We need the anticlockwise propeller (seen from above) for a small guarded quadcopter, 2,000 a year.

It sits on a plain steel motor shaft, 1.5 mm in diameter, that stands 4.6 mm out of the motor's 4 mm hub. The datum is that hub's end face. The motor's bell, 13.6 mm across, lies 0.9 mm below it. A fixed guard surrounds the blades, with an inner radius of 26.9 mm at 2.2 mm above the datum.

At full throttle the motor gives 5 mN m at 58,000 rpm, and we want about 105 g of thrust there. Users must be able to pull a damaged propeller off and press on a new one, with no screws. It will strike things now and then.

With no screw allowed, the hub has to hold by its grip alone. I mould the propeller in PA6, which is tough and can be stretched over the shaft. The bore is 1.44 mm and grips over 4 mm, with a lead-in at the mouth. Should the nylon relax to 10 MPa, 19 mm² at a friction of 0.15 still holds 28 N and 21 mN m, four times the motor's torque.

The two blades reach a radius of 25.5 mm, leaving almost 1.5 mm to the guard. Their pitch is about 1.2 inches, with 4% camber. The thrust is an estimate to be tested.

Each blade weighs about 0.1 g, with its centre 13 mm out, so at 58,000 rpm it pulls with about 50 N. Over 3.3 mm² beside the hub that is 15 MPa. The blades therefore thicken from 0.7 mm outboard to about 1.2 mm at the hub.

The model, in CadQuery:

```python
"""Propeller CCW."""

import cadquery as cq

hub_diameter, hub_length, blade_height = 4.8, 4.4, 2.2
hub_bore, hub_lead_in = 1.44, 0.3  # the whole bore grips the standard 1.5 shaft, and slips at 20 mN m once the nylon has relaxed
blade_camber, blade_lands = 0.04, (0.3, 0.25)  # share of the chord; thickness of the leading and the trailing edge
blade_rows = [
    (1.3, 1.3, -1.3, 1.3, 1.3), (4, 2.1, -2.2, 2, 1.1), (7, 3, -3.3, 2.6, 0.9), (10, 3.6, -4, 2.8, 0.8), (13, 3.7, -4, 2.5, 0.75),
    (16, 3.5, -3.7, 2.1, 0.7), (19, 3.1, -3.2, 1.6, 0.7), (22, 2.5, -2.6, 1.1, 0.7), (24, 1.8, -2.2, 0.8, 0.7), (25, 0.9, -2, 0.55, 0.7), (25.4, -0.2, -1.8, 0.3, 0.65)]


def camber_point(row, hand, share, up=0):
    """A point of a blade's camber line, at that share of the chord from the leading edge."""
    radius, lead, trail, rise, _ = row
    bow = 4 * blade_camber * (lead - trail) * share * (1 - share)
    return cq.Vector(radius, hand * (lead + (trail - lead) * share), blade_height + rise * (0.5 - share) + bow + up)


def blade_section(row, hand):
    """A thin cambered aerofoil; its back faces +z."""
    shares, thickness = [0, 0.1, 0.35, 0.8, 1], row[-1]
    depths = [blade_lands[0], 0.9 * thickness, thickness, 0.9 * thickness, blade_lands[1]]
    back, face = (
        [camber_point(row, hand, share, side * depth / 2) for share, depth in zip(shares, depths)]
        for side in (1, -1)
    )
    return cq.Wire.assembleEdges([
        cq.Edge.makeSpline(back, parameters=shares),
        cq.Edge.makeLine(back[-1], face[-1]),
        cq.Edge.makeSpline(face, parameters=shares),
        cq.Edge.makeLine(face[0], back[0]),
    ])


def propeller(hand):
    """hand 1 turns anticlockwise about its own +z, the way of its thrust."""
    blade = cq.Workplane(obj=cq.Solid.makeLoft([blade_section(row, hand) for row in blade_rows]))
    hub = (
        cq.Workplane("XY")
        .circle(hub_diameter / 2)
        .circle(hub_bore / 2)
        .extrude(hub_length)
        .faces("<Z")
        .edges(cq.selectors.RadiusNthSelector(0))
        .chamfer(hub_lead_in)
        .rotate((0, 0, 0), (0, 0, 1), 90)
    )
    return hub.union(blade).union(blade.rotate((0, 0, 0), (0, 0, 1), 180))


result = propeller(1)
```
